- Needed: 120 a year of a block that hangs a motor plate under the top plate of a wafer robot's turning carriage, with a belt drive between the two.
- Datum: turn axis and the top plate's underside, z = 0.
- The motor plate's upper face lies at z = -31.5 mm. Both plates are 63 mm wide and end 77 mm from the axis.
- Both have M4 screw positions 69.5 mm out and 15 mm either side of centre. In the top plate these are slots parallel to the centreline, 4.5 mm wide with 2.5 mm of travel.
- The top plate is 5 mm thick. Its outer edge has a notch 10 mm wide and 20 mm deep, with 3 mm corner radii.
- Block, motor plate and motor slide together to tension the belt. They must stay square, because the arm's home switch rides on the motor plate.
- The belt pulls 38 N toward the axis at z = -21 mm.
- The pinion's rim reaches 59.5 mm from the axis.

I mill the block from 6061 bar, 15 x 63 mm and 31.5 mm high, so that it fills the space between the plates and ends flush with them. Its inner face stands 62 mm from the axis, 2.5 mm clear of the pinion.

The slots alone would let one screw run 3 mm ahead of the other. Over 30 mm that is nearly 6° of skew, and the home switch would move with it. A tongue on the upper face therefore runs in the plate's notch. It is 9.97 mm wide and 15 mm long, which limits the skew to 0.03 / 15, or about 0.1°. At 3 mm high it stays below the top of the 5 mm plate.

Each end has two M4 threads, 10 mm deep, which leaves 11.5 mm of solid metal between them. The belt tries to tip the block about its inner edge, 7.5 mm from the screws. That loads each upper screw with 38 x 21 / (2 x 7.5) = 53 N, which is little for an M4.

CAD program (FreeCAD, mm):

```python
"""Carriage block. Its origin is the middle of its lower face, 69.5 mm from the turn axis and 31.5 mm below the top plate's underside."""

import FreeCAD as App
import Part
from FreeCAD import Vector

SLIP = 0.03  # off the tongue's width, so that it slides in the top plate's notch
SLAB = 6
TURN_PULLEY_Z = 208
TURN_PULLEY_HEIGHT = 12
CARRIAGE_R, CARRIAGE_END, END_BLOCK, END_TAPPED = 31.5, 77, 15, 10
TONGUE = (10, 3)
CARRIAGE_TOP_Z = TURN_PULLEY_Z + TURN_PULLEY_HEIGHT
MOTOR_PLATE_Z = 182.5
END_SCREWS = [(CARRIAGE_END - END_BLOCK / 2, s * 15) for s in (-1, 1)]


def holes(z, direction, points, d, depth):
    return [Part.makeCylinder(d / 2, depth, Vector(x, y, z), direction) for x, y in points]


def oblong(xs, ys, z=0):
    """A rectangle between two x and two y."""
    corners = [(xs[0], ys[0]), (xs[1], ys[0]), (xs[1], ys[1]), (xs[0], ys[1])]
    points = [Vector(x, y, z) for x, y in corners]
    return Part.Face(Part.makePolygon(points + points[:1]))


def centred(size):
    return -size / 2, size / 2


height = CARRIAGE_TOP_Z - MOTOR_PLATE_Z - SLAB
block = oblong(centred(END_BLOCK), centred(2 * CARRIAGE_R)).extrude(Vector(0, 0, height))
uprights = [e for e in block.Edges if e.BoundBox.ZLength > height / 2]
block = block.makeFillet(2, uprights)

tongue = oblong(centred(END_BLOCK), centred(TONGUE[0] - SLIP), z=height)
block = block.fuse(tongue.extrude(Vector(0, 0, TONGUE[1]))).removeSplitter()

for z, direction in ((height, Vector(0, 0, -1)), (0, Vector(0, 0, 1))):
    block = block.cut(holes(z, direction, [(0, y) for _, y in END_SCREWS], 4, END_TAPPED))

result = block
Part.show(result)
```
